Inside a rotor motor, two 20 × 42 × 12 mm ball bearings sit in one plain bore of 41.98 mm, and this piece sets where their outer rings stand: one goes between the bearings and one between the lower bearing and the motor's seat, each filling 8.5 mm. A locknut 32 mm across turns inside the lower one. Inside the upper one turns an inner spacer, 26 mm across and nominally as long, which is matched to it to preload the bearings. The outer rings' faces begin at about 35 mm diameter, and up to 990 N of rotor lift passes through along the axis. The motor is open to outside air, and the product holds four, so forty are made a year.

Both places ask for the same 8.5 mm, so one plain ring serves them. It is turned from stainless tube, because damp air reaches it and rust on its faces would upset the bearings' setting.

The outside is 41.9 mm, which slides into the 41.98 mm bore by hand. The inside is 37 mm. That clears the turning locknut by 2.5 mm all round and keeps the whole end face on the bearing's outer ring, away from its seal.

The wall that remains is 2.45 mm, with an area of 304 mm². The full lift of 990 N puts only 3.3 MPa on it, so strength doesn't set the size. Length does: the two faces must be parallel, since any error tilts a bearing, and the upper ring's length against that of its inner spacer sets the preload. So the upper ring is measured, the inner spacer is ground just so much shorter that the locknut takes up the bearings' play and preloads them, and the two stay a pair. Edges are chamfered 0.3 mm to enter the bore.

The model, in build123d:

```python
"""Outer bearing spacer."""

import math
from build123d import *

MOTOR_BEARING, MOTOR_GAP = (20, 42, 12), 8.5  # ISO 15 size 6004, and the length of its spacers
Z = Vector(0, 0, 1)


def run(points, aside=0.0, closed=False):
    """Lines and arcs through corners (x, y) or (x, y, radius), shifted to the left by aside."""
    spots = [Vector(*p[:2]) for p in points]
    marks = []
    for k, (here, given) in enumerate(zip(spots, points)):
        come = (here - spots[k - 1] if k or closed else spots[1] - here).normalized()
        go = (spots[(k + 1) % len(spots)] - here).normalized() if closed or k + 1 < len(spots) else come
        turn, radius = math.atan2(come.cross(go).Z, come.dot(go)), given[2] if len(given) > 2 else 0
        reach = radius * math.tan(abs(turn) / 2)
        middle = here + Z.cross(come + go).normalized() * (math.copysign(radius / math.cos(turn / 2) - radius, turn) + aside)
        marks.append((here - come * reach + Z.cross(come) * aside, middle, here + go * reach + Z.cross(go) * aside))
    edges = []
    for k, (a, b, c) in enumerate(marks):
        if (c - a).length > 1e-6:
            edges.append(Edge.make_three_point_arc(a, b, c))
        if (closed or k + 1 < len(marks)) and ((after := marks[(k + 1) % len(marks)][0]) - c).length > 1e-6:
            edges.append(Edge.make_line(c, after))
    return edges


def outline(points):
    """The face inside corners (x, y) or (x, y, radius)."""
    face = Face(Wire(run(points, closed=True)))
    return face if face.normal_at().Z > 0 else -face


def half_section(points):
    """Half of a turned piece in the XZ plane, from corners (diameter, z), or (diameter, z, chamfer); a negative chamfer is a radius."""
    corners = []
    for k, (d, z, *edge) in enumerate(points):
        if edge and edge[0] > 0:
            here = Vector(d / 2, z)
            ways = [(Vector(p[0] / 2, p[1]) - here).normalized() for p in (points[k - 1], points[(k + 1) % len(points)])]
            corners += [tuple(here + way * edge[0])[:2] for way in ways]
        else:
            corners.append((d / 2, z, -edge[0] if edge else 0))
    return Plane.XZ * outline(corners)


def ring_profile(bore, outside, length, edge=0.3):
    return [(bore, 0, edge), (outside, 0, edge), (outside, length, edge), (bore, length, edge)]


OUTER_SPACER = ring_profile(37, MOTOR_BEARING[1] - 0.1, MOTOR_GAP)
points = OUTER_SPACER

with BuildPart() as piece:
    revolve(half_section(points), Axis.Z)

result = piece.part
```
